A pool vacuum's hand grip is made as two halves, and this is the right one, 30,000 a year. From the mouth of the socket that takes the grip, the bore is 33.2 mm, narrowing by 0.5 degrees a side to 32 mm at its floor, and 66 mm deep with a 45 degree seat 2.1 mm deep at the mouth, and a sprung 5.5 mm pin inside the grip latches through its upper side at 50 mm depth; the left half meets this one on the middle plane with a lip 1 mm high that lies from 1.1 to 2.2 mm under the skin and carries ridges for ultrasonic welding. The hand holds at 60 degrees to the socket's axis and pushes with 100 N along that axis, 60 mm off it; the grip is used in chlorinated water and sun, and must neither float nor hold water.

The push puts 100 N × 60 mm = 6.0 N m on the stem. Welded shut, the stem is a tube of 32.8 mm with a 2.2 mm wall and 1,520 mm³ of section modulus, so it sees 4.0 MPa, plus 0.5 MPa of thrust. ASA carries that easily and stands the sun.

The stem is 63 mm long with 0.2 mm of play on each side, and a cone at its top sits in the socket's seat, which takes the thrust, not the latch pin. That pin passes a 6.4 mm hole, half of it in each shell, so that it can tilt as it is pressed.

Above, the body bends through 60 degrees into an oval grip about 29 mm wide and 33 to 37 mm deep, with a straight back. Holes at both ends flood and drain it, but they are not enough alone: with the bend uppermost they leave about 70 cm³ of air in it, which lifts with 0.7 N where the ASA weighs only some 0.03 N in water, so the grip floats, and with the bend lowest it holds water. So a 4 mm hole goes through the outside of the bend, at the bend's middle and on the seam, half in each shell. When the grip lies flat, all these holes are at half height and leave some 50 cm³, so each shell has another 4 mm hole through its side, also at the bend's middle. That leaves about 2 cm³, which lifts with 0.02 N, and the grip sinks. With the straight back level, up to some 16 cm³ of air or water stays until the grip is tipped; in a loose grip such air lifts the far end and leaves by the hole there.

Even with the whole 6.0 N m on the bend's 1,400 mm³ of section modulus, the edge of the outer hole sees about 3 × 4.3 = 13 MPa, which ASA carries. The left half's designer is asked for the same two holes: its half of the one on the seam, cut through the lip too and clear of the ridges, and the one in its side.

Along the seam a rebate 1.1 mm deep takes the lip with 0.05 mm of side room. An open half shell needs only a simple injection mould.

The part in FreeCAD (millimetres):

```python
"""Right handle shell. z runs from the socket's mouth toward the hand, so depths in the socket are negative; x points to the socket's upper side, and the seam lies at y = 0."""

import math
import FreeCAD as App
import Part
from FreeCAD import Vector

WALL = 2.2
PLAY = 0.2
SOCKET_R = 19.7
SOCKET_BORE = 16.6
STEM_R = SOCKET_BORE - PLAY
STEM_LENGTH = 63
LATCH_Z = -50
ELBOW_Z, ELBOW_R, ELBOW_ANGLE = 11, 50, 60
GRIP_LENGTH, GRIP_BACK, GRIP_HALF, GRIP_EDGE, SEAT_DEPTH = 98, 15, 14.3, 3.6, 2.2  # the grip is oval, with a straight back
GRIP = ((0, 17.8), (20, 18.6), (40, 18), (58, 16.6), (76, 16.8), (90, 17.8), (104, 18.4))  # along the grip, half height
LAP = 1
PIN_D, PIN_HOLE = 5.5, 6.4  # a pin may tilt 17 degrees in its hole, and its leg tilts it 12
PIN_STAGGER = (PIN_HOLE - PIN_D) / 2  # the holes of stem and socket are staggered, so that the pin is free to tilt and yet holds with little play
STEM_HOLE_Z = LATCH_Z + PIN_STAGGER
ALONG_X = App.Placement(Vector(0, 0, 0), App.Rotation(Vector(0, 1, 0), 90))
ALONG_Y = App.Placement(Vector(0, 0, 0), App.Rotation(Vector(1, 0, 0), -90))


def slope(length, draft):
    return abs(length) * math.tan(math.radians(draft))


def outline(*corners):
    """A closed wire through corners (x, z), or (x, z, radius) where the corner is rounded."""
    points, runs = [Vector(c[0], 0, c[1]) for c in corners], []
    for k, (corner, p) in enumerate(zip(corners, points)):
        if len(corner) < 3:
            runs.append([p])
            continue
        a = (points[k - 1] - p).normalize()
        b = (points[(k + 1) % len(points)] - p).normalize()
        half, r = a.getAngle(b) / 2, corner[2]
        middle = (a + b).normalize()
        runs.append([p + a * (r / math.tan(half)), p + middle * (r / math.sin(half) - r), p + b * (r / math.tan(half))])
    edges = []
    for run, following in zip(runs, runs[1:] + runs[:1]):
        if len(run) == 3:
            edges.append(Part.Arc(*run).toShape())
        edges.append(Part.LineSegment(run[-1], following[0]).toShape())
    return Part.Wire(edges)


def block(x0, x1, y0, y1, z0, z1):
    return Part.makeBox(x1 - x0, y1 - y0, z1 - z0, Vector(x0, y0, z0))


def turned(*profile):
    """A profile of (radius, z) turned about Z."""
    return Part.Face(outline(*profile)).revolve(Vector(0, 0, 0), Vector(0, 0, 1), 360)


def post(place, d, z0, z1):
    """Round, d across, from z0 up to z1 in its place."""
    return Part.makeCylinder(d / 2, z1 - z0, Vector(0, 0, z0)).transformed(place.toMatrix())


def along_handle(angle, run=0):
    """A place on the handle's centre line; z points along it."""
    bend = App.Placement(Vector(-ELBOW_R, 0, ELBOW_Z), App.Rotation(Vector(0, 1, 0), -angle))
    return bend * App.Placement(Vector(ELBOW_R, 0, run), App.Rotation())


def handle_body(inset):
    i, start, wide = inset, 3.4, SOCKET_R - 0.5

    def oval(place, back, high, half):
        ellipse = Part.Ellipse(Vector(back - high, 0, 0), high - i, half - i)
        return Part.Wire(ellipse.toShape()).transformed(place.toMatrix())

    sections = [
        Part.Wire(Part.makeCircle(wide - i, Vector(0, 0, start))),
        oval(along_handle(0), 16.8, 17.5, 17.2),
        oval(along_handle(ELBOW_ANGLE / 3), GRIP_BACK, 16.4, 15.2),
        oval(along_handle(2 * ELBOW_ANGLE / 3), GRIP_BACK, 16.6, GRIP_HALF),
    ]
    sections += [oval(along_handle(ELBOW_ANGLE, run), GRIP_BACK, high, GRIP_HALF) for run, high in GRIP]
    grip = Part.makeLoft(sections, True, False, False, 8)
    crown = block(-30, 30, -30, 30, 190, 230).cut(post(ALONG_X, 400, -40, 40))
    grip = grip.cut(crown.transformed(along_handle(ELBOW_ANGLE, GRIP_LENGTH - i - 200).toMatrix())).Solids[0]
    end = min(grip.Faces, key=lambda f: f.CenterOfMass.x)
    grip = grip.makeFillet(GRIP_EDGE - i, end.Edges)
    stem = turned(
        (0, -STEM_LENGTH - i),
        (STEM_R - slope(STEM_LENGTH, 0.5) - i, -STEM_LENGTH - i),
        (STEM_R - i, 0.4 * i - SEAT_DEPTH, 0.3 + i),
        (wide + 0.3 - 1.05 * i, 0.9 + 0.35 * i, 3.6 - i),
        (wide - i, start),
        (0, start),
    )
    return grip.fuse(stem)


def handle_holes():
    drains = [post(along_handle(ELBOW_ANGLE, GRIP_LENGTH), 4, -5, 2), post(App.Placement(), 5, -STEM_LENGTH - 2, 4 - STEM_LENGTH)]
    bend = along_handle(ELBOW_ANGLE / 2)
    vents = [post(bend * ALONG_X, 4, 10, 20), post(bend * ALONG_Y, 4, -20, 20)]  # through the outside of the bend, and through both its sides for when the grip lies flat
    stem_hole = post(App.Placement(Vector(0, 0, STEM_HOLE_Z), App.Rotation()) * ALONG_X, PIN_HOLE, 10, 20)
    return [stem_hole, *drains, *vents]


def beside_seam(side):
    return block(-200, 60, *sorted((0, side * 60)), -100, 160)


def handle_layer(inset, side):
    """All that lies deeper than inset under the handle's skin. A drafted floor keeps the stem round where it bears on the socket."""
    floor = App.Placement(Vector(0, 0, -STEM_LENGTH), App.Rotation(Vector(1, 0, 0), side * 1))
    return handle_body(inset).cut(block(-20, 20, -20, 20, -5, inset).transformed(floor.toMatrix()))


def handle_shell(side):
    return handle_layer(0, side).common(beside_seam(side)).cut(handle_layer(WALL, side))


shell = handle_shell(-1)
shell = shell.cut(handle_layer(WALL / 2 - 0.05, 1).common(block(-200, 60, -LAP - 0.1, 1, -100, 160)))
for hole in handle_holes():
    shell = shell.cut(hole)

result = shell
Part.show(result)
```
